- Link between a screw-driven pusher and a tilting optical module; it sets the module's angle.
- A ball joint screws into each end. The ball centres must be 171.7 mm apart, and each joint's shoulder lies 14 mm from its ball centre.
- Each joint has an M4 stud 10 mm long and a hexagon 10 mm across.
- Push and pull: 80 N in normal use. If the motor stalls, its screw gives 254 N, and in a push the pusher's spring adds up to 50 N: 304 N.
- The pusher moves in steps of 78 nm, and friction and weight change the load by about 10 N. The link should give by no more than a few steps.
- Unheated dome air, without lubrication or painting on site.
- Make 12 a year.

Strength hardly matters here: a stall puts up to 304 N on the 25.9 mm² left around an M4 thread, 12 MPa. Stiffness chooses the material. A 7 mm steel rod stretches 10 × 143.7 / (210,000 × 38.5) = 0.18 µm under a 10 N change, a little over two steps. Aluminium would give three times that.

The length follows from the joints: 171.7 − 2 × 14 = 143.7 mm. The 7 mm diameter leaves 1.5 mm of wall around the thread. Buckling starts above 8 kN over the full distance between balls.

Quenched and tempered bright bar is faced, chamfered 0.5 mm and tapped M4 at both ends. The threads are 12 mm deep, so the 10 mm studs seat on their shoulders before they reach the bottom. The tough steel also stands repeated changes of joints. Brass plating alone would not keep rust away: brass is nobler than steel, which then rusts at every pore. So the rod gets 20 µm of nickel under the brass, and is replaced if a scratch reaches the steel. The threads are masked and stay bare; thread lock on the studs seals them.

The part in build123d (millimetres):

```python
"""Tip rod."""

import math
from build123d import *

UP = (0, 0, 1)
DOWN = (0, 0, -1)
STAND = (Align.CENTER, Align.CENTER, Align.MIN)
HANG = (Align.CENTER, Align.CENTER, Align.MAX)
PITCH = {2: 0.4, 3: 0.5, 4: 0.7, 5: 0.8, 6: 1.0, 8: 1.25, 10: 1.5, 12: 1.75}
DRILL_POINT = 140
MODULE_X = 650
MODULE_Y = -175
SIDE = 28
TOWER_IN = -36
BALL_HEIGHT, BALL_NECK = 9, 14
ROD_TAP = 12
TIP_X = 380
TILT_Y = 118
PUSHER_FRONT = 44
FLAG_THICK = 0.3
PUSHER_BALL = PUSHER_FRONT + FLAG_THICK + BALL_HEIGHT
ROD_LENGTH = {"Tip": MODULE_X + TOWER_IN - TIP_X - PUSHER_BALL - BALL_HEIGHT - 2 * BALL_NECK,
              "Tilt": TILT_Y - MODULE_Y - SIDE - PUSHER_BALL - BALL_HEIGHT - 2 * BALL_NECK}


def seats(points, out=UP, lift=0):
    """A place at each point, with its z along the face's outward normal."""
    return [Plane(Vector(p) + Vector(out) * lift, z_dir=out).location for p in points]


def bore(points, out, d, depth):
    with Locations(*seats(points, out)):
        Cylinder(d / 2, depth, align=HANG, mode=Mode.SUBTRACT)


def drilled(points, out, d, depth, point=DRILL_POINT):
    """Blind holes that end in the drill's point."""
    bore(points, out, d, depth)
    with Locations(*seats(points, out, -depth)):
        Cone(0, d / 2, d / 2 / math.tan(math.radians(point / 2)), align=HANG, mode=Mode.SUBTRACT)


def tapped(points, out, d, depth, pitch=None):
    """Blind threads, with the tap drill three pitches deeper."""
    pitch = pitch or PITCH[d]
    bore(points, out, d, depth)
    drilled(points, out, d - pitch, depth + 3 * pitch)


def rod(d, z0, z1, mode=Mode.ADD):
    with Locations((0, 0, z0)):
        Cylinder(d / 2, z1 - z0, align=STAND, mode=mode)


d = 7
length = ROD_LENGTH["Tip"]
size = 4
depth = ROD_TAP

with BuildPart() as part:
    rod(d, 0, length)
    chamfer(part.edges().filter_by(GeomType.CIRCLE), 0.5)
    tapped([(0, 0, 0)], DOWN, size, depth)
    tapped([(0, 0, length)], UP, size, depth)

result = part.part
```
